- Job: gives a robot's magnetic base a known surface to hold on, on any workbench.
- Datum: the robot's vertical axis, at the plate's top face.
- Bench: four M8 threads, 530 mm apart in x and 158 in y, centred on (2, -34).
- Base: three magnets, each 48 mm radially by 84 across, with 1 mm chamfers on the upright edges, centred at radius 166, at -68°, 52° and 172°. Each pulls about 1.8 kN on 6 mm of steel. Every pole face must hold over its whole area.
- Six round stops, each held by one M6 screw, 131 mm out along each magnet's centre line and 34 mm to either side of it.
- Loads: 212 N m about the axis, taken by three stops at a time, which are pressed on 129 mm out; 200 N m of tipping.
- Room: 650 x 430 mm, centred on (2, -12).
- Mass: 12 kg at most, as it is carried by hand.
- Dry workshop, weld spatter.
- 300 a year.

The magnets need plain ferrous steel, so this is S235, laser-cut. Thickness is a bargain between pull and weight. At 566 x 375 x 6 mm the plate weighs 10 kg; at 12 mm it would pull harder but weigh 20 kg, over the limit. Since the stops take the turning load, the pull has only the tipping to hold. One magnet stands 1.5 x 166 = 249 mm from the line through the other two, so it holds 1800 x 0.249 = 448 N m against 200, and 6 mm will do. Each of three stops passes on 212 / (3 x 0.129) = 548 N, and an M6 thread has six turns in the plate.

The bench holes set the length: 530 mm plus 18 mm beyond each hole's centre. The magnets set the width, and the plate sits off the axis in y because their pattern does. The stops, turned aside while the base is set down, leave it 2 mm of play a side, and the corner of the magnet at 52° can then stray 3.1 mm toward +y. On an outline centred on (2, -12), like the room, that corner would have 0.1 mm to spare before the chamfer, and could stand up to 3 mm past the flat. So the outline is centred on (2, -8). At the worst of the play the corner still has 1 mm of flat beyond it, and the magnet at -68° has 0.8 mm at the opposite edge, so every pole face lies on the flat.

The bench holes are 9 mm, for play on M8. Corners are rounded to 6 mm. Both edges get a 0.4 mm chamfer, because hands carry the plate by them. The six threads are tapped last, and the plate is blackened.

The model, in FreeCAD:

```python
"""Steel plate. z = 0 is its underside; the brief's datum, the top face, lies at z = 6."""

import FreeCAD as App
import Part
from FreeCAD import Vector

CLEAR = {2.5: 2.9, 3: 3.4, 4: 4.5, 5: 5.5, 6: 6.6, 8: 9}
EDGE_BREAK = 0.4  # chamfer round the plate, above and below
PLATE, PLATE_AT = (566, 375, 6), (2, -8)  # centred so that the pole faces stay on the flat through the stops' play
PLATE_SCREWS = (530, 158)
PLATE_SCREWS_Y = -34
BASE_TURN = -68
MAGNET = (48, 84, 42)
MAGNET_R = 166
STOP_D = 16
STOP_X = -35


def circle_of(d, count, start=0.0):
    """Places on a bolt circle."""
    places = []
    for k in range(count):
        turn = App.Rotation(Vector(0, 0, 1), start + k * 360 / count)
        places.append(App.Placement(turn.multVec(Vector(d / 2, 0, 0)), turn))
    return places


def drill(d, points):
    return [Part.makeCylinder(d / 2, PLATE[2] + 2, point - Vector(0, 0, 1)) for point in points]


def square_of(size, centre):
    return [centre + Vector(x * size[0] / 2, y * size[1] / 2, 0) for x in (-1, 1) for y in (-1, 1)]


def plate_holes():
    """For the four screws that hold the plate on the bench."""
    return drill(CLEAR[8], square_of(PLATE_SCREWS, Vector(PLATE_AT[0], PLATE_SCREWS_Y, 0)))


def stop_threads():
    y = (MAGNET[1] - STOP_D) / 2
    return drill(6, [magnet.multVec(Vector(STOP_X, side * y, 0)) for magnet in circle_of(2 * MAGNET_R, 3, BASE_TURN) for side in (-1, 1)])


def make_steel_plate():
    corner = Vector(PLATE_AT[0] - PLATE[0] / 2, PLATE_AT[1] - PLATE[1] / 2, 0)
    plate = Part.makeBox(*PLATE, corner)
    plate = plate.makeFillet(6, [e for e in plate.Edges if e.BoundBox.ZLength > 1])
    plate = plate.makeChamfer(EDGE_BREAK, [e for e in plate.Edges if e.BoundBox.ZLength < 1])
    return plate.cut(plate_holes() + stop_threads())


result = make_steel_plate()
Part.show(result)
```
